Beside the breaker's housing there is a gap to the cubicle's post through which someone could reach live parts. Close it on the left, from just over the wheel to the top.

Coordinates: x from the truck's middle, y toward the operator, z from the floor. The housing wall's outer face is at x 295 and its roof at z 507. The wall has M6 nuts at y 213, z 114 and 415. Above the roof, a top shield has its front face at y 245 and M6 screws at x 299, z 525 and 619. The post stands at x 325; a 12 mm finger must not pass from z 104 up. The wheel, 44 across, turns at y 250, z 22. Stay behind y 300.

Fitters must be able to set its height. The only load is a hand's push. 1,200 a year.

One sheet of 1.5 mm steel, cut by laser, bent twice and powder-coated, does this. In plan it is a Z: a 45 mm flange on the housing wall, a web at y 245 across the gap, and a forward flange out to x 320, which stiffens the edge and leaves 5 mm to the post.

The flange on the wall stops at z 497, below the roof. Above that the web continues as a mast to z 631 and widens inward to x 288, so it overlaps the top shield and takes its two screws. The lower edge is at z 54, 10 above the wheel, with the outer corner cut back up to z 80. Slots 6.6 wide and 7 mm between centres, instead of round holes, let the fitter set the height on the wall. The mast has two slots of the same size, with centres from z 525 down to 518 and from z 619 down to 612. Round holes there would leave only about 0.6 mm either way once the mast is screwed to the shield, and almost none of the wall slots' 7 mm could be used. The barrier is drawn at its lowest. Raised by the full 7 mm, its flange ends at z 504, still below the roof, and its cut-back corner at z 87, still below the z 104 from which it must stop a finger.

The model, in FreeCAD:

```python
"""Left barrier. Closes the gap between the housing and the cubicle's wall."""

import FreeCAD as App
import Part
from FreeCAD import Vector

SIDES = (-1, 1)
SIDE_X = 295
PANEL_T = 1.5
BARRIER_X, BARRIER_Y, BARRIER_SLOT, BARRIER_SCREWS = 320, 245, 7, [(213, 114), (213, 415)]
BARRIER_ENDS_Y, BARRIER_Z, BARRIER_MAST, BARRIER_FOOT_TOP = (200, 293), (54, 631), (288, 512), 497
BARRIER_CROPS, WHEEL_NOTCH = ((17, 17), (26, 20)), (312, 80)  # corners cut off its foot, below and above
SHIELD_SCREW_X = 299
SHIELD_SCREW_Z = (525, 619)

CLEAR = {3: 3.4, 4: 4.5, 5: 5.5, 6: 6.6, 8: 9, 10: 11, 12: 13}  # ISO 273


def prism(corners, way):
    """Extrudes the closed polygon through corners."""
    return Part.Face(Part.makePolygon(corners + corners[:1])).extrude(way)


def slot(y, z, length, width, x, depth):
    """An upright slot through a sheet square to X, from centre (y, z) down to (y, z - length)."""
    r, low = width / 2, z - length
    wire = Part.Wire([
        Part.Arc(Vector(x, y + r, z), Vector(x, y, z + r), Vector(x, y - r, z)).toShape(),
        Part.makeLine(Vector(x, y - r, z), Vector(x, y - r, low)),
        Part.Arc(Vector(x, y - r, low), Vector(x, y, low - r), Vector(x, y + r, low)).toShape(),
        Part.makeLine(Vector(x, y + r, low), Vector(x, y + r, z)),
    ])
    return Part.Face(wire).extrude(Vector(depth, 0, 0))


def folded(t, x0, x1, y0, y1, y2, z):
    """The section of a sheet bent twice, from (x0, y0) by y1 to (x1, y2). The inside radius is t."""
    up = Vector(0, 0, 1)
    a = Vector(x0 + t, y1 - t, z)  # centres of the bends
    b = Vector(x1 - 2 * t, y1 + 2 * t, z)

    def line(xa, ya, xb, yb):
        return Part.makeLine(Vector(xa, ya, z), Vector(xb, yb, z))

    return Part.Face(Part.Wire([
        line(x0, y0, x0, a.y),
        Part.makeCircle(t, a, up, 90, 180),
        line(a.x, y1, b.x, y1),
        Part.makeCircle(2 * t, b, up, 270, 360),
        line(x1, b.y, x1, y2),
        line(x1, y2, x1 - t, y2),
        line(x1 - t, y2, x1 - t, b.y),
        Part.makeCircle(t, b, up, 270, 360),
        line(b.x, y1 + t, a.x, y1 + t),
        Part.makeCircle(2 * t, a, up, 90, 180),
        line(x0 - t, a.y, x0 - t, y0),
        line(x0 - t, y0, x0, y0),
    ]))


flat, (rear, front), (bottom, top), (notch_x, notch_z) = SIDE_X + 2 * PANEL_T, BARRIER_ENDS_Y, BARRIER_Z, WHEEL_NOTCH
depth = flat - SIDE_X

p = folded(PANEL_T, SIDE_X + PANEL_T, BARRIER_X, rear, BARRIER_Y, front, bottom).extrude(Vector(0, 0, top - bottom))
p = p.cut(Part.makeBox(depth, front - rear, top - BARRIER_FOOT_TOP, Vector(SIDE_X, rear, BARRIER_FOOT_TOP)))
mast_x, mast_z = BARRIER_MAST
p = p.fuse(Part.makeBox(flat - mast_x, PANEL_T, top - mast_z, Vector(mast_x, BARRIER_Y, mast_z))).removeSplitter()

for z, s, (run, rise) in zip((bottom, BARRIER_FOOT_TOP), SIDES, BARRIER_CROPS):
    corners = [Vector(SIDE_X, rear, z), Vector(SIDE_X, rear + run, z), Vector(SIDE_X, rear, z - s * rise)]
    p = p.cut(prism(corners, Vector(depth, 0, 0)))

notch = [(notch_x - 10, bottom), (notch_x, bottom + 11), WHEEL_NOTCH, (BARRIER_X, notch_z), (BARRIER_X, bottom)]
p = p.cut(prism([Vector(x, BARRIER_Y, z) for x, z in notch], Vector(0, front - BARRIER_Y, 0)))

for y, z in BARRIER_SCREWS:  # slots to set its height
    p = p.cut(slot(y, z, BARRIER_SLOT, CLEAR[6], SIDE_X, depth))
for z in SHIELD_SCREW_Z:  # the same slots in the mast, turned square to Y
    mast_slot = slot(-SHIELD_SCREW_X, z, BARRIER_SLOT, CLEAR[6], BARRIER_Y, PANEL_T)
    mast_slot.rotate(Vector(0, 0, 0), Vector(0, 0, 1), 90)
    p = p.cut(mast_slot)

result = p
Part.show(result)
```
